To zero a robot's shoulder, a fitter pushes a probe into an M8 gauge cartridge, whose sprung pin then drops into a notch on the moving arm. This part holds the cartridge across the joint: it sits on a flat pad of the column, 28 mm wide, with two M6 threads 16 mm apart in line with the reach, and the notch lies 94 mm beyond the nearer thread and 7 mm below the pad's level. The cartridge's pin reaches 15 mm below its seat and must rest 2 mm above the notch; somebody may lean on the holder with 200 N, and 400 a year are wanted.

The heights settle the thickness. The cartridge's seat must stand 15 + 2 = 17 mm over the notch, and the pad is already 7 mm over it, so a flat plate of 10 mm does the job without a step or a bend.

I cut it by laser from S235, 130 × 22 mm with 5 mm corners. It is then drilled, tapped, tumbled to take off the sharp edges, and blackened. The 22 mm width stays inside the pad.

A 200 N push at 94 mm gives 18.8 N m. Beside the nearer screw hole 15.8 mm of width is left, a section modulus of 263 mm³, so it sees 71 MPa, springs back and keeps its zero.

The two screw holes are only 6.2 mm for M6, because their play shifts the cartridge over the notch. The M8 thread goes right through, so the pin comes out below.

The model, in build123d:

```python
"""Long gauge holder."""

import math
from typing import NamedTuple
from build123d import *

PITCH = {3: 0.5, 4: 0.7, 5: 0.8, 6: 1, 8: 1.25, 10: 1.5, 12: 1.75, 16: 2, 20: 2.5, 24: 3}
POINT, JIG_POINT = math.tan(math.radians(20)), math.tan(math.radians(31))  # the cone of a carbide drill and of a large twist drill, per radius
HOLDER_T = 10
HOLDER_W = 22
HOLDER_BOLTS = [(0, 0), (-16, 0)]
LONG_HOLDER = 94


class Holes(NamedTuple):
    """Holes that go in against the plane's normal. kind: drill, notch, flat, ream, bore or tap; depth is the full diameter's, or the thread's."""
    plane: Plane
    spots: list
    d: float
    depth: float
    kind: str = "drill"
    pitch: float = 0
    drilled: float = 0  # a tapped hole's drilled depth, where it goes on
    reach: float = 0  # how high other metal stands beside it
    above: float = 0  # cast skin over the plane

    @property
    def lead(self):
        return self.pitch or PITCH[self.d]

    @property
    def core_d(self):
        return round(self.d - self.lead, 1)

    @property
    def core_depth(self):
        return self.drilled or self.depth + 3 * self.lead


def facing(way, x=0, y=0, z=0):
    """The plane through a point that looks along an axis, such as "-y"."""
    normal = [(way[1] == axis) * (1 if way[0] == "+" else -1) for axis in "xyz"]
    return Plane((x, y, z), x_dir=(0, 1, 0) if way[1] == "x" else (1, 0, 0), z_dir=normal)


def outline(corners):
    """A face from corners (u, v), each with its radius if it is round."""
    with BuildSketch() as sketch:
        add(Face(Wire.make_polygon([corner[:2] for corner in corners])))
        for corner in corners:
            if len(corner) > 2:
                fillet(sketch.vertices().sort_by_distance((*corner[:2], 0))[0], corner[2])
    return sketch.face()


def figure(size, grow=0):
    """A circle, or a rectangle (width, height, corner radius)."""
    with BuildSketch() as sketch:
        if not isinstance(size, tuple):
            Circle(size / 2 + grow)
        elif size[1] == 2 * size[2]:
            SlotOverall(size[0] + 2 * grow, size[1] + 2 * grow)
        else:
            RectangleRounded(size[0] + 2 * grow, size[1] + 2 * grow, size[2] + grow)
    return sketch.face()


def prism(shape, low, high, plane=Plane.XY, mode=Mode.ADD):
    """Extrudes a face, or a figure's size, between two heights over the plane."""
    face = shape if isinstance(shape, Face) else figure(shape)
    return extrude(plane.offset(low) * face, amount=high - low, dir=plane.z_dir, mode=mode)


def turned(profile, plane=Plane.XY, mode=Mode.ADD, arc=360):
    """Revolves corners (r, z) about the plane's normal."""
    return revolve(plane * (Plane.XZ * outline(profile)), Axis(plane.origin, plane.z_dir), arc, mode=mode)


def band(r0, r1, z0, z1):
    return [(r0, z0), (r1, z0), (r1, z1), (r0, z1)]


def machine(*features):
    """Cuts seats and holes from the part that is being built."""
    cuts = []
    for f in features:
        if isinstance(f, Holes):
            r = f.d / 2
            profile = [(0, f.above + 1), (r, f.above + 1), (r, -f.depth)]
            if f.kind == "tap":
                profile += [(f.core_d / 2, -f.depth), (f.core_d / 2, -f.core_depth)]
            elif f.kind == "ream":
                profile += [(r - 0.15, -f.depth), (r - 0.15, -f.depth - (1 if f.d <= 25 else 0.5))]
            profile.append((0, profile[-1][1] - (f.kind not in ("flat", "bore")) * profile[-1][0] * (POINT if f.d <= 25 and f.kind != "notch" else JIG_POINT)))
            hole = turned(profile, mode=Mode.PRIVATE)
            cuts += [f.plane * Pos(*spot) * hole for spot in f.spots]
        elif isinstance(f.size, tuple):
            cuts.append(prism(f.size, -f.depth, f.above + 1, f.plane, Mode.PRIVATE))
        else:
            r, top = f.size / 2, f.above + 1
            mouth = [(r, -f.lead), (r + f.lead, 0), (r + f.lead, top)] if f.lead else [(r, top)]
            cuts.append(turned([(f.island / 2, top), (f.island / 2, -f.depth), (r, -f.depth), *mouth], f.plane, Mode.PRIVATE))
    if cuts:
        add(cuts, mode=Mode.SUBTRACT)


def gauge_port(plane, wall):
    return Holes(plane, [(0, 0)], 8, 13, "tap", drilled=max(wall + 1, 17))


def holder_plan(reach):
    return outline([(u, v, 5) for u, v in band(HOLDER_BOLTS[1][0] - 10, reach + 10, -HOLDER_W / 2, HOLDER_W / 2)])


def holder_jig(reach):
    return [Holes(Plane.XY.offset(HOLDER_T), HOLDER_BOLTS, 6.2, HOLDER_T + 1), gauge_port(facing("+z", reach, 0, HOLDER_T), HOLDER_T)]


reach = LONG_HOLDER

with BuildPart() as holder:
    prism(holder_plan(reach), 0, HOLDER_T)
    machine(*holder_jig(reach))

result = holder.part
```
